This shaft carries the pointer of a pressure gauge and is turned by a toothed sector. Heights count from the inner face of the back plate.

- Plates: 1.6 mm thick, 4.2 mm apart; bearing holes 2.0 mm (back) and 2.5 mm (front).
- Sector: 144-tooth circle, module 0.3, 20 degrees, shift -0.3, axis 23.4 mm away, at heights 1.0 to 1.8. Ratio 12:1.
- Hairspring collet: bore 2.98 mm, 1.5 mm long, pushed on from the front and seated against the teeth.
- Pointer hub: 1:20 taper bore, 2.39 mm at height 7.4, open at 11.1. It must fit at any angle and come off again.
- Dial: 4 mm hole at heights 5.8 to 6.6.
- Turns 320 degrees; torque about 0.2 N·mm; dry or in glycerine.
- Yearly need: 60,000.

Twelve teeth give the ratio. A 20 degree pinion that small is undercut unless shifted by at least 0.298, so it gets +0.3. The teeth run from 0.5 to 2.4 mm, which is 0.5 and 0.6 mm past the sector's faces and more than the shaft's end play.

Free-cutting brass C360 is turned in one chucking, so pivots and taper share an axis; then the teeth are hobbed. The 3 mm shaft lies just under the 3.03 mm root circle, which lets the hob run out over it.

The pivots are 1.95 and 2.45 mm, each with 0.05 mm of play. Shoulders at 0.2 and 4.0 mm leave 0.4 mm of end play in all. The collet fits between the teeth and the front shoulder.

The nose tapers from 2.45 to 2.23 mm and ends at 10.8 mm, inside the hub.

The model, in build123d:

```python
"""Pinion shaft."""

from math import acos, cos, degrees, radians, sin, tan
from build123d import *

STEM_Z = 14
FLATS = 22
DIAL_Z = 32.4
PLATE_T, BACK_Z = 1.6, STEM_Z + FLATS / 2
FLOOR_Z, FRONT_Z = BACK_Z + PLATE_T, DIAL_Z - PLATE_T
GAP = FRONT_Z - FLOOR_Z
MODULE = 0.3
PINION_TEETH = 12
SHIFT = 0.3
BACKLASH = 0.02
PIVOT_D = 2
PIVOT_L = 1
JOURNAL_D = 2.5
SHAFT_D = 3
PLAY = 0.05
END_PLAY = 0.2
PINION_FACE, NOSE_Z, SHAFT_L, TAPER = (0.5, 2.4), 6.4, 10.8, 1 / 20
UP = (Align.CENTER, Align.CENTER, Align.MIN)


def polar(r, angle):
    return Vector(r * cos(radians(angle)), r * sin(radians(angle)))


def turned(*points):
    """Revolves (radius, z) points about Z."""
    with BuildPart() as body:
        with BuildSketch(Plane.XZ):
            Polygon(*points, align=None)
        revolve(axis=Axis.Z)
    return body.part


def stepped(start, *steps):
    """A round piece that rises from z = start in steps of (diameter, top)."""
    points = [(0, start)]
    for d, top in steps:
        points += [(d / 2, points[-1][1]), (d / 2, top)]
    return turned(*points, (0, points[-1][1]))


def tip_radius(teeth, shift):
    return MODULE * (teeth / 2 + 1 + shift)


def gear(teeth, shift, start, end):
    """The slice of a 20 degree involute wheel between two tooth gaps."""
    involute = lambda a: tan(a) - a
    pitch, tip, pressure, step = MODULE * teeth / 2, tip_radius(teeth, shift), radians(20), 360 / teeth
    base, root = pitch * cos(pressure), tip - 2.25 * MODULE
    foot = max(base, root)
    half = lambda r: step / 4 + degrees((shift * MODULE * tan(pressure) - BACKLASH / 2) / pitch + involute(pressure) - involute(acos(base / r)))
    with BuildSketch(mode=Mode.PRIVATE) as tooth:
        with BuildLine():
            CenterArc((0, 0), tip, 0, half(tip))
            ThreePointArc(*[polar(r, half(r)) for r in (foot, (foot + tip) / 2, tip)])
            if foot > root:
                Line(polar(root, half(foot)), polar(foot, half(foot)))
            CenterArc((0, 0), root, half(foot), step / 2 - half(foot))
            Line(polar(root, step / 2), (0, 0))
            mirror(about=Plane.XZ)
        make_face()
    with BuildSketch(mode=Mode.PRIVATE) as wheel:
        with PolarLocations(0, round((end - start) / step), start + step / 2, end - start):
            add(tooth.sketch)
    return wheel.sketch


def pinion_steps(wheel_d):
    return [(PIVOT_D - PLAY, END_PLAY), (SHAFT_D, PINION_FACE[0]), (wheel_d, PINION_FACE[1]), (SHAFT_D, GAP - END_PLAY), (JOURNAL_D - PLAY, NOSE_Z)]


def nose_d(z):
    """The pinion shaft's taper, which takes the pointer at any angle."""
    return JOURNAL_D - PLAY - TAPER * (z - NOSE_Z)


with BuildPart() as shaft:
    add(stepped(-PIVOT_L, *pinion_steps(JOURNAL_D)))
    with Locations((0, 0, NOSE_Z)):
        Cone(nose_d(NOSE_Z) / 2, nose_d(SHAFT_L) / 2, SHAFT_L - NOSE_Z, align=UP)
    chamfer(shaft.edges().sort_by(Axis.Z)[-1], 0.2)
    with BuildSketch(Plane.XY.offset(PINION_FACE[0])):
        add(gear(PINION_TEETH, SHIFT, -180 / PINION_TEETH, 360 - 180 / PINION_TEETH))
    extrude(amount=PINION_FACE[1] - PINION_FACE[0])

result = shaft.part
```
